Design the middle length of a small drone's body, where the wings meet. Datum: x forward from the main wing tube, y left, z up from the ground; mm.

- Front and rear lengths enter with spigots up to 8 long at x 168 (body 160 × 126) and x −192 (149 × 119).
- Wings butt at y ±120, chord x 72 to −145. They slide on loose tubes: 20 diameter at (0, z 238), 12 at (−68, z 233).
- Each root: M4 screw at (36, z 239), floating connector 39.1 × 12.5 at (−36, z 237).
- M3 points for boards: (86±35, ±33, 177), (−112±60, ±41, 192).
- Radar: M3 at (−125±27, 0, 170), looking down through 40 × 30.
- Button, 12 diameter: (−12, 0, 164).
- Cables are tied to bridges with their tops at (36, 46, 192), (36, −44, 200), (150, 36, 186), (−10, ±34, 184), (−80, −25, 178) and (−160, −24, 177).
- Battery's rear end: x 142, underside z 197.
- A lid covers the back behind x 153. Its tongue, 16 wide, points forward to x 149, 8.2 below the back.

Each wing brings 157 N and 70 N m. −10 to 50 °C. 80 a year; no piece over 450 long.

Both wing tubes have to pass through one piece, so that their bores can be reamed in a single jig and the wings line up. At 360 mm long it fits the machine. I sinter it in PA12, which builds the hollow shell, wing stubs, posts and tube sleeves together without a mould.

In a straight pull-up the two 70 N m root moments meet inside the main tube, and the body takes only the lift. Each sleeve runs from y 66 to 120: 157 N on 20 × 54 mm is 0.15 MPa. Frames 1.5 mm thick stand at both tubes and spread that into the 1.2 mm skin. The bores are reamed to 20.1 and 12.1 mm, 0.1 mm over the tubes, with a lead-in at each root. Sintered at those sizes they would leave the reamer nothing to cut, so I sinter them 0.6 mm smaller, at 19.5 and 11.5 mm. I ask the wings' designer to leave the same 0.6 mm in their sleeves.

The lid takes away most of the back, so I thicken the skin round its opening to 2.8 mm. A cross-bar with its face at x 141.5 stops the battery, and a ledge under it carries the pack's end. Boards and radar stand on 8 mm posts with threaded inserts. The connector seats leave play for the floating sockets.

The model, in FreeCAD:

```python
"""Centre body."""

import math
import FreeCAD as App
import Part
from FreeCAD import Vector

SIDES = {"Left": 1, "Right": -1}
FAR = 1500  # beyond every piece
HULL = [(-672, 24, 228, 23, 206, 242, 192), (-640, 28, 231, 25, 202, 248, 187), (-600, 33, 233, 27, 199, 255, 181),
        (-530, 41, 236, 33, 196, 264, 173), (-445, 51, 238, 41, 195, 270, 167), (-350, 62, 238, 50, 195, 275, 163),
        (-250, 71, 238, 57, 196, 280, 163), (-110, 78, 238, 63, 197, 284, 163), (50, 80, 238, 65, 198, 287, 163),
        (170, 80, 237, 65, 198, 289, 163), (240, 79, 234, 64, 197, 289, 164), (290, 76, 226, 61, 193, 285, 166),
        (345, 68, 214, 53, 188, 273, 169), (412, 47, 203, 33, 183, 244, 174), (450, 29, 198, 19, 185, 222, 179),
        (475, 14, 195, 9, 189, 206, 185), (490, 3.5, 194, 3, 192, 196.5, 189.5)]
DOME = 0.66  # how full the back is
WALL = 1.2
TAIL_END = -672
REAR_JOINT = -192
FRONT_JOINT = 168
NOSE_JOINT = 412
SEAM = 0.4
LONG_HATCH = [(-434, 310), (-430, 247), (-190, 254), (-110, 263), (30, 263), (110, 254), (150, 253), (153, 310)]
HATCH_SPLIT = -206  # the long hatch is two lengths
CENTRE_HATCH_ENDS = (152, HATCH_SPLIT)
KEEPER_X = 6.5
KEEPER_Z = 8
KEEPER_W = 30
CLIP_W = 16
COAMING = 5
COAMING_T = 2.8
HATCH_BOSS = 5.5
FRAME_DEEP = 8
FRAME_T = 1.5
INCIDENCE, CAMBER = 2.9, 0.025
ROOT_Y = 120
TIP_Y = 980
WING = {ROOT_Y: (72, -145, 239, 0.13), TIP_Y: (39, -90, 230, 0.11)}  # leading edge, trailing edge, height at the spar, thickness
FAIRING = [(52, 150, -190, 237, 0.145), (72, 118, -170, 238, 0.14), (92, 88, -153, 239, 0.135), (106, 76, -147, 239, 0.131)]
EDGE = 0.9
MAIN_SPAR, REAR_SPAR = (0, 238, 20, 330), (-68, 233, 12, 250)  # x, z, diameter, y where the wing's own sleeve ends
SPAR_PLAY, SLEEVE_Y = 0.1, 66  # body and wings are reamed in one jig; where the body's sleeves begin
REAM_STOCK = 0.6  # on the diameter, left in the sintered bores for the reamer
ROOT_PLUG, ROOT_SCREW, ROOT_WALL, ROOT_GRIP = (-36, 237), (36, 239), 3, 54  # x and z on the root rib
PLUG_FLANGE = (39.1, 12.5)
PLUG_BODY = (26, 9)
PLUG_PITCH = 33.3
PLUG_BACK = 11
PLUG_SUNK = 6.7 / 2
PLUG_FLOAT = 0.4
BATTERY = (174, 78, 68)
BATTERY_X = 229
TRAY_Z = 194
TRAY_T = 3
BATTERY_STOPS = [BATTERY_X + way * (BATTERY[0] / 2 + 0.5) for way in (-1, 1)]
POWER_AT = (86, 0, 177)
POWER_HOLES = [(x, y) for x in (-35, 35) for y in (-33, 33)]
CARRIER_AT = (-112, 0, 192)
CARRIER_HOLES = [(x, y) for x in (-60, 60) for y in (-41, 41)]
EAR = 5
RADAR_AT, RADAR = (-125, 0, 170), (44, 34, 10)
BUTTON_AT, BUTTON_D = (-12, 0, 164), 12
TIES = {"left 1": (36, 46, 192), "left 2": (150, 36, 186), "left 3": (290, 44, 186), "right 1": (36, -44, 200), "right 2": (-245, -34, 200),
        "left root": (-10, 34, 184), "right root": (-10, -34, 184), "feed 1": (-80, -25, 178), "feed 2": (-160, -24, 177), "phase 1": (-362, -31, 186),
        "phase 2": (-430, -26, 188), "tail 1": (-260, 22, 194), "tail 2": (-430, 0, 202), "coax": (-431, 26, 186), "radio tie": (-312, 10, 188),
        "main 1": (280, -56, 206), "main 2": (190, -57, 206)}
METRIC = {2: (3.8, 2, 1.5, 2.4, 3), 2.5: (4.5, 2.5, 2, 2.9, 4), 3: (5.5, 3, 2.5, 3.4, 4), 4: (7, 4, 3, 4.5, 6)}


def block(xs, ys, zs):
    """A box between the given limits."""
    low = [min(v) for v in (xs, ys, zs)]
    return Part.makeBox(*(abs(v[1] - v[0]) for v in (xs, ys, zs)), Vector(*low))


def rod(start, end, d):
    """A round boss or hole from one point to another."""
    way = Vector(end) - Vector(start)
    return Part.makeCylinder(d / 2, way.Length, Vector(start), way)


def insert_hole(at, way, m, room=1.5):
    """Seat of a heat-set insert, with room for the screw's tip."""
    return rod(at, Vector(at) + Vector(way) * (METRIC[m][4] + room), m + 1)


def insert_holes(tops):
    """Seats of M3 inserts, each sunk from its point."""
    return [insert_hole(top, (0, 0, -1), 3) for top in tops]


def lead_in(at, way, d, edge=1.0):
    return Part.makeCone(d / 2 + edge, d / 2, edge, Vector(at), Vector(way))


def faired(rows, x):
    """The row at x, on curves through the given rows that never overshoot them."""
    rates = [[(v - u) / (b[0] - a[0]) for u, v in zip(a, b)] for a, b in zip(rows, rows[1:])]
    slopes = [rates[0], *([2 * p * q / (p + q) if p * q > 0 else 0 for p, q in zip(a, b)] for a, b in zip(rates, rates[1:])), rates[-1]]
    k = min(max(sum(r[0] <= x for r in rows) - 1, 0), len(rows) - 2)
    h = rows[k + 1][0] - rows[k][0]
    t = (x - rows[k][0]) / h
    return [(1 + 2 * t) * (1 - t) ** 2 * a + t * (1 - t) ** 2 * h * p + t * t * (3 - 2 * t) * b + t * t * (t - 1) * h * q
            for a, b, p, q in zip(rows[k], rows[k + 1], slopes[k], slopes[k + 1])]


def slab(shape, xs=(-FAR, FAR), ys=(-FAR, FAR), zs=(-FAR, FAR)):
    """What lies of a body between the given limits."""
    return shape.common(block(xs, ys, zs))


def bezier(*points):
    curve = Part.BezierCurve()
    curve.setPoles([Vector(*p) for p in points])
    return curve.toShape()


def hull_section(x, inset):
    """A domed back, two flat flanks between the chines, and a shallow belly."""
    _, w, chine, v, bilge, top, belly = faired(HULL, x)
    lean = [math.hypot(1, (b - a) / 2) * inset for a, b in zip(faired(HULL, x - 1), faired(HULL, x + 1))]
    w, v, top, belly, bilge = w - 1.1 * lean[1], v - 0.9 * lean[3], top - lean[5], belly + lean[6], bilge + 0.55 * inset
    crown, keel = chine + (top - chine) * 4 / 3, bilge + (belly - bilge) * 4 / 3
    return Part.Wire([bezier((x, w, chine), (x, DOME * w, crown), (x, -DOME * w, crown), (x, -w, chine)),
                      Part.makeLine(Vector(x, -w, chine), Vector(x, -v, bilge)),
                      bezier((x, -v, bilge), (x, -0.62 * v, keel), (x, 0.62 * v, keel), (x, v, bilge)),
                      Part.makeLine(Vector(x, v, bilge), Vector(x, w, chine))])


def hull(inset=0.0, start=TAIL_END, end=NOSE_JOINT, steps=26, past=1):
    """The body from start to end, and so many steps past it."""
    sections = [hull_section(start + (end - start) * k / steps, inset) for k in range(steps + past + 1)]
    return Part.makeLoft(sections, True, False, False, 8)


def hull_top(x):
    return round(faired(HULL, x)[5], 1)


def half_thickness(u, chord, thick):
    """NACA four-digit thickness at the share u of the chord, with a blunt trailing edge."""
    return 5 * thick * chord * (0.2969 * math.sqrt(u) - 0.126 * u - 0.3516 * u ** 2 + 0.2843 * u ** 3 - 0.1036 * u ** 4) + u * EDGE / 2


def mean_line(x, lead, trail, lifting):
    """Height of the mean line at x over its height at the spar; lifting runs from 0 (symmetric) to 1 (the wing's)."""
    arch = lambda at: 4 * CAMBER * (lead - at) * (at - trail) / (lead - trail)
    return lifting * (arch(x) - arch(0) + x * math.tan(math.radians(INCIDENCE)))


def aerofoil(lead, trail, thick, lifting=0.0, inset=0.0):
    """A section in the XZ plane; with inset, the room inside a skin that thick."""
    chord = lead - trail
    last = max(k / 500 for k in range(150, 501) if half_thickness(k / 500, chord, thick) >= inset + 0.4)
    nose = lead - 1.3 * inset
    faces = []
    for up in (1, -1):
        points = [Vector(nose, 0, mean_line(nose, lead, trail, lifting))]
        for k in range(1, 9):
            u = last * (k / 8) ** 2 + 1.3 * inset / chord * (1 - k / 8)
            slope = math.atan((half_thickness(u + 0.001, chord, thick) - half_thickness(u, chord, thick)) / (0.001 * chord))
            x = lead - u * chord - inset * math.sin(slope)
            points.append(Vector(x, 0, mean_line(x, lead, trail, lifting) + up * (half_thickness(u, chord, thick) - inset * math.cos(slope))))
        faces.append(points)
    outline = faces[0][::-1] + faces[1][1:]
    curve = Part.BSplineCurve()
    curve.interpolate(Points=outline, Parameters=[float(k) for k in range(17)])
    return Part.Wire([curve.toShape(), Part.makeLine(outline[-1], outline[0])])


def wing_section(y, lead, trail, z, thick, inset=0.0):
    return aerofoil(lead, trail, thick, 1, inset).translated(Vector(0, y, z))


def fairing(inset=0.0):
    """The wing's stub, which flows into the body."""
    sections = [wing_section(*row, inset) for row in (*FAIRING, (ROOT_Y, *WING[ROOT_Y]))]
    return Part.makeLoft(sections, True, False, False, 8)


def both_sides(shape):
    return [shape, shape.mirror(Vector(0, 0, 0), Vector(0, 1, 0))]


def side_prism(outline, grow=0.0):
    """All that lies behind an outline seen from the side, with rounded corners."""
    radius = 8
    corners = [Vector(x, -100, z) for x, z in outline]
    arcs = []
    for before, corner, after in zip(corners[-1:] + corners[:-1], corners, corners[1:] + corners[:1]):
        a, b = (before - corner).normalize(), (after - corner).normalize()
        half = a.getAngle(b) / 2
        inward = (a + b).normalize()
        centre = corner + inward * (radius / math.sin(half))
        reach = radius / math.tan(half)
        convex = a.z * b.x > a.x * b.z  # the outline runs anticlockwise in x and z
        scale = 1 + (grow if convex else -grow) / radius
        arcs.append([centre + (p - centre) * scale for p in (corner + a * reach, centre - inward * radius, corner + b * reach)])
    edges = []
    for arc, following in zip(arcs, arcs[1:] + arcs[:1]):
        edges += [Part.Arc(*arc).toShape(), Part.makeLine(arc[2], following[0])]
    return Part.Face(Part.Wire(edges)).extrude(Vector(0, 200, 0))


def ring_frame(x, thick=FRAME_T, deep=FRAME_DEEP):
    """A plate across the body with its middle open; taken from a section's room, it leaves a frame."""
    plate = Part.makeBox(thick, 2 * ROOT_Y, 200, Vector(x - thick / 2, -ROOT_Y, 120))
    middle = Part.Face(hull_section(x, deep)).translated(Vector(-thick, 0, 0))
    return plate.cut(middle.extrude(Vector(2 * thick, 0, 0)))


def hatch_ends(xs):
    """On the body's back at both ends of a hatch: Z square to the skin, X into the hatch."""
    lean = lambda x: round(math.degrees(math.atan((hull_top(x - 5) - hull_top(x + 5)) / 10)))
    return [App.Placement(Vector(x, 0, hull_top(x)),
                          App.Rotation(Vector(0, 1, 0), lean(x)) * App.Rotation(Vector(0, 0, 1), 0 if x == min(xs) else 180)) for x in xs]


def keeper():
    """Under a hatch's end: a bar for its tongue, and two ledges for its feet."""
    bar = block((-2, 2 * KEEPER_X), (-KEEPER_W / 2, KEEPER_W / 2), (-KEEPER_Z, 1))
    bar = bar.cut(block((KEEPER_X, FAR), (-KEEPER_W, KEEPER_W), (-HATCH_BOSS, 1)))
    return bar.cut(block((KEEPER_X, FAR), (-CLIP_W / 2 - 1, CLIP_W / 2 + 1), (-KEEPER_Z, 1)))


def cross_bar(xs, zs):
    """Taken from a section's room, this leaves a bar from flank to flank."""
    return block(xs, (-ROOT_Y, ROOT_Y), zs)


def ears(size):
    return [(way * (size[0] / 2 + EAR), 0) for way in (-1, 1)]


def spots(at, holes):
    return [Vector(at) + Vector(x, y, 0) for x, y in holes]


CENTRE_POSTS = spots(POWER_AT, POWER_HOLES) + spots(CARRIER_AT, CARRIER_HOLES) + spots(RADAR_AT, ears(RADAR))


def posts(tops):
    """Taken from a section's room, these leave posts on its floor."""
    return [Part.makeCylinder(4, top.z - 150, Vector(top.x, top.y, 150)) for top in tops]


def tie_bridges(xs):
    """Taken from a section's room, these leave uprights with a slot for a cable tie."""
    bridges = []
    for x, y, z in TIES.values():
        if xs[0] < x < xs[1]:
            rim = [Vector(x - 4, y + dy, h) for dy, h in ((-3.5, 150), (3.5, 150), (1.2, z), (-1.2, z))]
            upright = Part.Face(Part.makePolygon(rim + rim[:1])).extrude(Vector(8, 0, 0))
            bridges.append(upright.cut(Part.makeBox(4, 4, 2, Vector(x - 2, y - 2, z - 3.5))))
    return bridges


def belly_window(at, size):
    x, y, z = at
    return block((x - size[0] / 2 + 2, x + size[0] / 2 - 2), (y - size[1] / 2 + 2, y + size[1] / 2 - 2), (z, z - 20))


def plug_block(side):
    """Taken from a room, behind the root face."""
    x, z = ROOT_PLUG
    return block((x - 22, x + 22), (side * (ROOT_Y - PLUG_BACK), side * ROOT_Y), (z - 8.5, z + 8.5))


def plug_seat(side, play):
    x, z = ROOT_PLUG
    seat = []
    for (length, width), low, high in ((PLUG_FLANGE, -PLUG_SUNK - 1, 1), (PLUG_BODY, -PLUG_BACK - 1, 0)):
        seat.append(block((x - length / 2 - play, x + length / 2 + play), (side * (ROOT_Y + low), side * (ROOT_Y + high)),
                          (z - width / 2 - play, z + width / 2 + play)))
    for way in (-1, 1):
        seat.append(insert_hole((x + way * PLUG_PITCH / 2, side * (ROOT_Y - PLUG_SUNK - 1), z), (0, -side, 0), 2.5))
    return seat


ends = (REAR_JOINT, FRONT_JOINT)
keeper_bar = keeper().transformed(hatch_ends(CENTRE_HATCH_ENDS)[0].toMatrix())
screw_x, screw_z = ROOT_SCREW
button_x, button_y, button_z = BUTTON_AT

room = slab(hull(WALL), (REAR_JOINT - 1, FRONT_JOINT + 1))
room = room.fuse(both_sides(slab(fairing(WALL), ys=(0, ROOT_Y - ROOT_WALL))))
# a thicker skin round the hatch, and what holds the hatch
room = room.cut(side_prism(LONG_HATCH, COAMING).cut(hull(COAMING_T)))
room = room.cut(keeper_bar)
for x, z, d, _ in (MAIN_SPAR, REAR_SPAR):
    room = room.cut(slab(ring_frame(x), zs=(0, 258)))
    for side in SIDES.values():
        room = room.cut(rod((x, side * SLEEVE_Y, z), (x, side * ROOT_Y, z), d + 2.6))  # spar sleeve
for side in SIDES.values():
    room = room.cut(rod((screw_x, side * (ROOT_Y - ROOT_GRIP), screw_z), (screw_x, side * ROOT_Y, screw_z), 9))
    room = room.cut(plug_block(side))
room = room.cut(cross_bar((BATTERY_STOPS[0] - 5, BATTERY_STOPS[0]), (TRAY_Z - 1, TRAY_Z + 12)))  # the battery's rear stop, with a ledge under its end
room = room.cut(block((BATTERY_STOPS[0], BATTERY_STOPS[0] + 10), (-28, 28), (TRAY_Z - 1, TRAY_Z + TRAY_T)))
room = room.cut(posts(CENTRE_POSTS))
room = room.cut(tie_bridges(ends))
room = room.cut(rod((button_x, button_y, button_z + 2.5), (button_x, button_y, button_z - 5), BUTTON_D + 8))

body = slab(hull(), ends).fuse(both_sides(fairing()))
body = body.cut(room)
# the opening within the coaming, and the ledge on which the hatch lies
body = body.cut(side_prism(LONG_HATCH, -COAMING).cut(keeper_bar))
body = body.cut(side_prism(LONG_HATCH).cut(hull(WALL + SEAM)))
for x, z, d, _ in (MAIN_SPAR, REAR_SPAR):
    body = body.cut(rod((x, -ROOT_Y, z), (x, ROOT_Y, z), d + SPAR_PLAY - REAM_STOCK))  # as sintered
    for side in SIDES.values():
        body = body.cut(lead_in((x, side * ROOT_Y, z), (0, -side, 0), d))
body = body.cut(rod((screw_x, -ROOT_Y, screw_z), (screw_x, ROOT_Y, screw_z), METRIC[4][3]))
for side in SIDES.values():
    for piece in plug_seat(side, PLUG_FLOAT + 0.2):
        body = body.cut(piece)
body = body.cut(belly_window(RADAR_AT, RADAR))
body = body.cut(rod((button_x, button_y, button_z + 5), (button_x, button_y, button_z - 5), BUTTON_D + 0.3))
body = body.cut(rod(BUTTON_AT, (button_x, button_y, button_z - 5), BUTTON_D + 3))
body = body.cut(insert_holes(CENTRE_POSTS))

result = body.removeSplitter()
Part.show(result)
```
